- Visible outer side of a left prosthetic shin, over an aluminium frame.
- Datum: the shin's axis. x to the back, y outward from the mid-plane, z above the sole, in mm.
- Frame wall: from y = 20 to 24, with 8 mm holes at (x, z) = (-3, 392), (-3, 338), (-1, 305).
- Front plate, fitted afterwards, 2.4 thick. It meets this part at (x, y) = (-19.5, 11.5) at z 217, (-22, 35.5) at z 343, (-37, 26) at z 402.
- Calf plate: meets it at (23, 9) at z 217 and (52, 19) at z 343. It is held by an M3 screw along x at y 13.5, z 338. Its boss there bears on this part at x 47, and the screw's head sits 2 mm further back.
- The damper stays open to view behind a line from (x, z) = (10, 404) over (33, 369) to (52, 352).
- Knee cap: overlaps the top edge from outside, down to a line from (x, z) = (-37, 413) to (10, 424).
- Knocks, rain, sun; trousers slide over it.
- 1,500 a year.

This is a curved, visible shell, and 1,500 a year pay for a mould. ASA keeps its colour in the sun. The wall is 2.4 mm, measured level toward the shin's axis; square to the skin it falls to about 2 mm where the back seam flares. The faces along the mould's sideways opening have 1° of draft. So have the sides of the bead, the creases and the scoop, though they are only 0.8 to 1.2 mm high: with none, they would scuff as the mould opens.

No screw shows on its face. Three hollow pegs, 7.7 mm at the tip, stand in the frame's holes, and four ribs round each bear on the frame at y = 24. Three tongues, 8 mm wide and 1.4 thick, reach 3 mm under the front plate, which traps them when it goes on. At the back an ear carries a hole for a melted-in M3 insert, and the calf plate's screw pulls on that.

The top edge runs about 4 to 5 mm up under the knee cap. The upper rear is cut away for the damper, with a bead 1.2 mm high along the edge. Shallow creases and a scoop, 0.8 to 1 mm deep, shape the outside.

Solid roots would leave sink marks on the face: behind its 2.4 mm wall the ear's root would be about 4.7 mm thick, pegs with round shoulders would have walls of about 2.6, and at the tongues' roots the wall itself would grow to about 4. So what stands on the wall is about 1.4 mm thick there. The ear's hole lies across the mould's opening and needs a slide. It comes from the front and also hollows the ear's root, to walls of 1.4 mm. The tongues' roots are hollow from inside: their sides are 1.4 mm thick, and their front, 1.5 to 2 mm, carries on from the wall's edge. Each peg's tube runs on to the face, with a wall of 1.4 mm there and about 0.8 at the tip. Its four ribs are 12 mm across at the frame; their draft thins them from 1.4 mm at the face to about 1 at the frame.

CAD program (build123d, mm):

```python
"""Outer cover of a left leg. Outward is -y here: the cover is built at positive y, and the last lines mirror it."""

import functools
import math
from bisect import bisect
from build123d import *

DRAFT, SHUT_OFF = 1, 5  # of the mouldings, and of their faces that run on where steel shuts on steel
SLOPE = math.tan(math.radians(DRAFT))
CHANNEL_W = 40
FRAME_W = 48
PEG_D = 8
PEG_BORE = 5.3
PEG_RIB = (12.6, 1.6)  # at its root, outside the face; draft leaves it 1.4 thick at the wall, and 12 across at the frame
PEGS = [(-3, 392), (-3, 338), (-1, 305)]
SHIN = [(217, -22.5, -19.5, 11.5, 5.8, 9, 21, 1.7, 23, 9, 25.5), (230, -25, -21.5, 13, 6.3, 13, 22, 1.8, 30.5, 11, 33), (245, -28.5, -22.5, 17, 6.4, 15, 24.5, 1.8, 32, 12, 35),
        (257, -31, -23.5, 20, 6.2, 15, 27, 1.6, 27.5, 14, 30), (275, -35, -24.5, 23.5, 5.8, 16, 30, 1.6, 30.5, 16, 33), (305, -41.5, -26, 28.5, 4.6, 13, 35.5, 2, 39, 17, 41.5),
        (320, -45, -25, 32, 3.8, 11, 38, 2.6, 47.5, 18, 51), (343, -49.5, -22, 35.5, 2.8, 9, 40, 3, 52, 19, 56.5), (360, -51.5, -27, 33.5, 3.4, 7, 40, 3, 47, 20, 51),
        (380, -53, -33, 30.5, 4, 5, 39, 2.4, 40, 23, 44), (402, -51, -37, 26, 4.4, 3, 38, 1.6, 32, 26, 36), (432, -48, -37, 24, 4.4, 2, 37, 1.2, 26, 29, 30)]
COVER_WALL = 2.4
COVER_RIB = 1.4  # what stands on that wall is no thicker, so that the face shows no sink marks
SEAM = 0.3
OPENING = [(-70, 404), (-48, 411), (-20, 425, 60), (10, 429), (10, 404, 14), (33, 369, 60), (52, 352), (70, 352), (70, 450), (-70, 450)]
RIM_BEAD, BEAD_H = [(3, 422), (5, 405, 20), (28, 369, 60), (46, 352), (48, 360), (14, 422)], 1.2  # round the opening for the damper
RIM_CREASE, CREASE_DEPTH = [(4, 402), (21.5, 364), (12.5, 388, 60)], 1  # runs out below that bead
CALF_CREASE, SEAM_SCOOP = [(25, 303), (16.5, 271, 60), (12, 239), (20, 271, 60)], [(-27, 320), (-21.5, 285, 60), (-23, 240), (-32, 280)]  # low on each side: toward the back, and along the front seam
SCOOP_DEPTH = 0.8
TONGUES, TONGUE_W, TONGUE_L, TONGUE_T, TONGUE_ROOT = (235, 322, 366), 8, 3, 1.4, 7
EAR_X = 42.5
EAR_Y = 13.5
EAR_Z = 338
EAR_T = 4.5
EAR_W = 8


def rounded(corners):
    """A flat outline through corners (u, v) or (u, v, radius)."""
    with BuildSketch() as flat:
        Polygon(*[corner[:2] for corner in corners], align=None)
        for u, v, *radius in corners:
            if radius:
                fillet(flat.vertices().sort_by_distance((u, v, 0))[0], radius[0])
    return flat.sketch


def bore(diameter, start, end):
    """A round hole, pin or boss from one point to another."""
    way = Vector(end) - Vector(start)
    return Solid.make_cylinder(diameter / 2, way.length, Plane(start, z_dir=way))


def even(rows, count):
    """Rows at even steps, on curves that pass through the given ones and never overshoot them."""
    steps = [math.hypot(b[0] - a[0], max(abs(v - u) for u, v in zip(a[1:5], b[1:5]))) for a, b in zip(rows, rows[1:])]
    rates = [[(v - u) / h for u, v in zip(a, b)] for a, b, h in zip(rows, rows[1:], steps)]
    slopes = [rates[0], *([2 * p * q / (p + q) if p * q > 0 else 0 for p, q in zip(a, b)] for a, b in zip(rates, rates[1:])), rates[-1]]
    out = []
    for i in range(count):
        s, k = i * sum(steps) / (count - 1), 0
        while k < len(steps) - 1 and s > steps[k]:
            s, k = s - steps[k], k + 1
        t, h = s / steps[k], steps[k]
        out.append([(1 + 2 * t) * (1 - t) ** 2 * a + t * (1 - t) ** 2 * h * p + t * t * (3 - 2 * t) * b + t * t * (t - 1) * h * q for a, b, p, q in zip(rows[k], rows[k + 1], slopes[k], slopes[k + 1])])
    return out


def between(rows, z):
    """The row at a height that lies between two of the given ones."""
    k = bisect([row[0] for row in rows], z)
    return [a + (b - a) * (z - rows[k - 1][0]) / (rows[k][0] - rows[k - 1][0]) for a, b in zip(rows[k - 1], rows[k])]


def sunk(z, point, depth):
    """A point of a cover's section at height z, moved so far toward the shin's axis."""
    x, y = tuple(point)[:2]
    return Vector(x, y) * (1 - depth / math.hypot(x, y)) + Vector(0, 0, z)


def strip(z, points, wall, sink=0, bevel=0):
    """A cover's section at height z: arcs through points, three to an arc, and back one wall further in. bevel: by how much the outside falls toward both ends."""
    outer, inner = [sunk(z, point, sink + bevel * (k in (0, len(points) - 1))) for k, point in enumerate(points)], [sunk(z, point, wall) for point in points]
    arcs = [Edge.make_three_point_arc(*side[k:k + 3]) for side in (outer, inner[::-1]) for k in range(0, len(points) - 2, 2)]
    return Wire([*arcs[:len(arcs) // 2], Edge.make_line(outer[-1], inner[-1]), *arcs[len(arcs) // 2:], Edge.make_line(inner[0], outer[0])])


def flank(row):
    """Five points of a row of SHIN, from its front seam over the crease to its back seam."""
    seam, crease, back = Vector(*row[2:4]), Vector(*row[5:7]), Vector(*row[8:10])
    crown = lambda a, b, bulge: (a + b) / 2 + (b - a).normalized().rotate(Axis.Z, 90) * bulge
    return [(p.X, p.Y) for p in (seam, crown(seam, crease, row[4]), crease, crown(crease, back, row[7]), back)]


def across(x, y, crown):
    """Three points of a front or back plate, which ends twice SEAM short of (x, y)."""
    edge = Vector(x, y).rotate(Axis.Z, -math.copysign(math.degrees(2 * SEAM / math.hypot(x, y)), x))
    return [(edge.X, -edge.Y), (crown, 0), (edge.X, edge.Y)]


def drafted(corners, start, end):
    """A side view's outline at y = start, drawn out to y = end with draft."""
    return extrude(Plane.XZ.offset(-start) * rounded(corners), abs(end - start), dir=(0, end - start, 0), taper=DRAFT, mode=Mode.PRIVATE)


def pin(diameter, root, tip):
    """A boss or hole of a moulding; the diameter holds at its tip, and it widens toward its root."""
    way = Vector(root) - Vector(tip)
    return Solid.make_cone(diameter / 2, diameter / 2 + SLOPE * way.length, way.length, Plane(tip, z_dir=way))


@functools.cache
def shin_rows():
    """With one row under the covers' lower edge, so that they run out smoothly there."""
    rows = even(SHIN, 36)
    return [[2 * a - b for a, b in zip(*rows[:2])], *rows]


def shin_row(z):
    return between(even(SHIN, 200), z)


def front(row):
    return across(*row[2:4], row[1])


@functools.cache
def shin_shell(outline, wall, sink=0):
    return Solid.make_loft([strip(row[0], outline(row), wall, sink) for row in shin_rows()])


def rooted(feature, outline):
    """A boss or rib that ends in the middle of its cover's wall."""
    return feature - shin_shell(outline, COVER_WALL / 2, -12)


def tongue_corners(z):
    """The section of a side cover's tongue, which the front plate traps: its tip, along the plate's underside, up to the seam, and round its root."""
    row = shin_row(z)
    underside, side = Edge.make_three_point_arc(*[sunk(z, point, COVER_WALL + SEAM) for point in front(row)]), Edge.make_three_point_arc(*flank(row)[:3])
    centre, radius = underside.arc_center, underside.radius
    lip, down = Vector(row[2] + 0.75 * SEAM, row[3] - SEAM / 4, z), Vector(0, -1, 0).rotate(Axis.Z, DRAFT - SHUT_OFF)
    reach = (centre - lip).dot(down)
    heel = lip + down * (reach - math.sqrt(reach**2 + radius**2 - (centre - lip).length ** 2))
    tip, root = centre + (heel - centre).rotate(Axis.Z, math.degrees(TONGUE_L / radius)), sunk(z, side.position_at(TONGUE_ROOT, PositionMode.LENGTH), COVER_WALL / 2)
    return [tip, heel, lip, root, root - Vector(0.5, COVER_WALL, 0), sunk(z, tip, TONGUE_T)]


def tongue(z):
    ends = [[corner + Vector(0, 0, side * SLOPE * (corner.Y - shin_row(z)[3])) for corner in tongue_corners(z + side * TONGUE_W / 2)] for side in (-1, 1)]
    # Its root is hollow from inside, between two sides and a front that carries on from the wall's edge
    half, (x, y) = TONGUE_W / 2 - COVER_RIB + 0.2, shin_row(z)[2:4]
    edge = [(sunk(0, shin_row(z + k)[2:4], COVER_WALL).X, z + k) for k in (half, -half)]
    hollow = drafted([*edge, (x + TONGUE_ROOT + 3, z - half), (x + TONGUE_ROOT + 3, z + half)], y - 12, y + 8)
    return Solid.make_loft([Wire.make_polygon(end) for end in ends], ruled=True) - hollow


def cover_ear():
    """The calf plate is screwed to it."""
    with BuildPart() as ear:
        with BuildSketch(Plane((EAR_X + EAR_T / 2, 2 * EAR_Y + 1, EAR_Z), x_dir=(1, 0, 0), z_dir=(0, -1, 0))):
            RectangleRounded(EAR_T + 0.4, EAR_W + 0.4, 0.8)
        extrude(amount=EAR_Y + 1 + EAR_W / 2, taper=DRAFT)
        # The slide that forms the insert's hole comes from the front, and hollows the root too
        with BuildSketch(Plane((EAR_X - 1, EAR_Y + 3.5, EAR_Z), x_dir=(0, 1, 0), z_dir=(1, 0, 0))):
            Rectangle(2 * EAR_Y, EAR_W + 0.2 - 2 * COVER_RIB, align=(Align.MIN, Align.CENTER))
        extrude(amount=EAR_T + 1 - COVER_RIB, taper=DRAFT, mode=Mode.SUBTRACT)
    return ear.part


def peg(x, z):
    """A hollow peg that stands in the frame's wall, with four ribs round it that bear on the frame."""
    root, tip = (x, shin_row(z)[6] + 4, z), (x, CHANNEL_W / 2, z)
    with BuildPart() as post:
        add(pin(PEG_D - 0.3, root, tip))
        for wide, high in (PEG_RIB, PEG_RIB[::-1]):
            u, v = wide / 2, high / 2
            add(drafted([(x - u, z - v), (x + u, z - v), (x + u, z + v), (x - u, z + v)], root[1], FRAME_W / 2))
        add(pin(PEG_BORE, tip, root), mode=Mode.SUBTRACT)
    return post.part


@functools.cache
def side_cover():
    with BuildPart() as cover:
        add(shin_shell(flank, COVER_WALL))
        add(shin_shell(flank, CREASE_DEPTH, -1) & drafted(RIM_CREASE, 40, 30), mode=Mode.SUBTRACT)  # the hollows narrow inward, and the bead outward
        add(shin_shell(flank, SCOOP_DEPTH, -1) & drafted(CALF_CREASE, 34, 20), mode=Mode.SUBTRACT)
        add(shin_shell(flank, SCOOP_DEPTH, -1).rotate(Axis.Z, 0.5) & drafted(SEAM_SCOOP, 34, 10), mode=Mode.SUBTRACT)  # it runs out over the seam
        add(shin_shell(flank, COVER_WALL / 2, -BEAD_H) & drafted(RIM_BEAD, FRAME_W / 4, FRAME_W))
        add(drafted(OPENING, FRAME_W / 4, FRAME_W), mode=Mode.SUBTRACT)
        split(bisect_by=Plane((0, SHIN[0][6], SHIN[0][0]), z_dir=(0, SLOPE, 1)), keep=Keep.TOP)
        add([tongue(z) for z in TONGUES])
        add([rooted(peg(x, z), flank) for x, z in PEGS])
        add(rooted(cover_ear(), flank))
        add(bore(4, (EAR_X - 1, EAR_Y, EAR_Z), (EAR_X + EAR_T + 1, EAR_Y, EAR_Z)), mode=Mode.SUBTRACT)
    return cover.part


with BuildPart() as cover:
    add(mirror(side_cover(), Plane.XZ, mode=Mode.PRIVATE))

result = cover.part
```
